- Closes the front of a welded vehicle frame, carries the front cover and takes the push of two forks coming home.
- Datum: vehicle midline x = 0, hall floor z = 0.
- Floor plates below, top at z 27; a ledge plate above, underside at z 162; rolled side walls join at x ±445.
- The floor is open for the forks from x 141 to 319 on both sides. Four slot walls, 5 thick, end square on this wall's back, from the floor plates up to the ledge: x ±123 to ±128 and ±332 to ±337.
- A camera pocket, 136 wide, sits at x -224. It reaches from z 107 up to the ledge.
- Cover screws, M4, from the front: x -436, 0 and 436 at z 56 and 144; x ±100 and ±400 at z 34.
- A bumper lead passes at x 0, z 44, in a bush for a 6 hole.
- Rubber pads behind the wall at x ±134.5 and ±325.5, z 44.5, stop the forks: 2.1 kN at most per pair.
- Indoor use; 300 a year.

Everything this wall meets lies in one plane, so it is a flat laser-cut plate, 890 x 135, welded in along its edges, except across the two open fork slots below, and to the four slot walls behind it. I choose 4 mm S235: it welds to the frame's other plates, and an M4 thread gets more than five turns in it, so the ten cover screws need no nuts behind a closed frame.

The fork stops land only 17.5 above the floor plate's weld. Each pad passes on about 1 kN there, its centre 6.5 beside a slot wall, close to the support and not in the middle of the sheet.

The camera opening is a notch, open at the top: the pocket reaches up to the ledge, which closes that side. The bumper's lead gets a plain 6 mm hole.

The part in build123d (millimetres):

```python
"""Front wall."""

from build123d import *

HALF = 525
CORNER = 80
FLAT_HALF = HALF - CORNER
WALL = 4
PLATE = 5
FLOOR_Z = 22
FLOOR_TOP = FLOOR_Z + PLATE
LEDGE_Z = 162
HEM_Z = 34  # height of the skirt screws behind the bumper
EDGE_LEAD_Z = 44
LEAD_HOLE = 6
FRONT_SCREWS = [(x, z) for x in (-436, 0, 436) for z in (56, 144)]
FRONT_HEM_XS = (-400, -100, 100, 400)
NOTCH_X = -224
NOTCH_W = 136
NOTCH_Z = 107
HIGH = (Align.CENTER, Align.CENTER, Align.MAX)
ACROSS = Plane((0, 0, 0), (1, 0, 0), (0, -1, 0))  # sketches in x and z; extruded by a negative amount, they grow toward the rear
PX = (1, 0, 0)
PY = (0, 1, 0)
NY = (0, -1, 0)


def on(point, out, x_dir=None):
    """A place whose z points along out."""
    return Location(Plane(point, x_dir or (PY if abs(out[0]) > 0.9 else PX), out))


def span(u0, u1, v0, v1, radius=0):
    """A rectangle between two corners."""
    with BuildSketch(mode=Mode.PRIVATE) as sketch:
        with Locations(((u0 + u1) / 2, (v0 + v1) / 2)):
            RectangleRounded(abs(u1 - u0), abs(v1 - v0), radius) if radius else Rectangle(abs(u1 - u0), abs(v1 - v0))
    return sketch.sketch


def drill(points, out, d, depth):
    """Plain holes, or threads at their major diameter, from a face that looks along out."""
    with Locations(*[on(p, out) for p in points]):
        Cylinder(d / 2, depth, align=HIGH, mode=Mode.SUBTRACT)


def rounds(points, d):
    """Round holes in a sketch."""
    with Locations(*points):
        Circle(d / 2, mode=Mode.SUBTRACT)


with BuildPart() as wall:
    with BuildSketch(ACROSS):
        add(span(-FLAT_HALF, FLAT_HALF, FLOOR_TOP, LEDGE_Z))
        add(span(NOTCH_X - NOTCH_W / 2, NOTCH_X + NOTCH_W / 2, NOTCH_Z, LEDGE_Z), mode=Mode.SUBTRACT)
        rounds([(0, EDGE_LEAD_Z)], LEAD_HOLE)
    extrude(amount=-WALL)
    drill([(x, 0, z) for x, z in FRONT_SCREWS + [(x, HEM_Z) for x in FRONT_HEM_XS]], NY, 4, WALL)

result = wall.part
```
